The lifting platform of a 1,200 kg robot rides on screws that must not take side load. Two upright posts, 230 mm apart, guide it instead. Heights are from the top of the chassis boss that holds each post.

- The boss has a 25 mm H7 bore down to −50 mm. A 9 mm hole goes on from there to −60 mm, then a 17 mm counterbore for the screw's head and washer to the underside at −70 mm.
- Composite bushes of 25 mm bore slide on the post. The upper one's centre reaches +106 mm.
- A steel cap sits on the post with its underside at +119 mm. It stops the lift, with up to 12 kN upward on each post.
- The platform's turning drive puts up to 850 N m on the pair.
- Dusty air; the bushes run dry.
- 1,200 a year.

850 N m over 230 mm puts 3.7 kN sideways on each post. At the raised upper bush that bends it with 3.7 kN × 106 mm = 392 N m. A 25 mm round has a section modulus of 1,534 mm³, so the stress is 256 MPa.

Dry composite bushes need a hard, smooth partner. The post is therefore cut from hardened shaft, ground to h6, and only its ends are turned. It is 169 mm long, from the bottom of the bore to the cap.

Each end has an M8 thread 18 mm deep: one for a screw from below, one for the cap. The 12 kN stop load puts 328 MPa on an M8 screw's 36.6 mm², which grade 8.8 bears. Chamfers of 1 mm lead the post into its bore and the bushes over its top.

The part in OpenSCAD (millimetres):

```openscad
// Guide post. Its lower end is z = 0, 50 below the top of the boss; the constants that end in _Z are heights above the floor, where the boss's top is at 100.

$fn = 96;

STROKE = 55;
TALL_Z = 100;
OVERRUN = 2;  // from each end of the stroke to its hard stop
GUIDE_D = 25;
GUIDE_FOOT_Z = 50;
GUIDE_L = 60;
GUIDE_Z = TALL_Z + OVERRUN;
GUIDE_TOP_Z = GUIDE_Z + GUIDE_L + STROKE + OVERRUN;

PITCH = 1.25;     // M8
TAP_DRILL = 6.8;  // M8

POST_L = GUIDE_TOP_Z - GUIDE_FOOT_Z;
POST_THREAD = [8, 18];  // diameter, depth

// A solid of revolution about z through [diameter, z].
module turned(section) {
    rotate_extrude()
        polygon([for (p = section) [p[0] / 2, p[1]]]);
}

// The room of a tapped hole that goes into -z, with the tap drill's run-on and point.
module blind_thread(d, depth) {
    core = TAP_DRILL;
    run_on = depth + 3 * PITCH;
    turned([
        [0, 1], [d, 1], [d, -depth], [core, -depth],
        [core, -run_on], [0, -run_on - core / 2 * tan(20)]
    ]);
}

// A turned bar with both edges broken.
module bar(d, length, edge = 0.5) {
    turned([
        [0, 0], [d - 2 * edge, 0], [d, edge],
        [d, length - edge], [d - 2 * edge, length], [0, length]
    ]);
}

difference() {
    bar(GUIDE_D, POST_L, 1);  // ground shaft, h6

    rotate([180, 0, 0])
        blind_thread(POST_THREAD[0], POST_THREAD[1]);
    translate([0, 0, POST_L])
        blind_thread(POST_THREAD[0], POST_THREAD[1]);
}
```
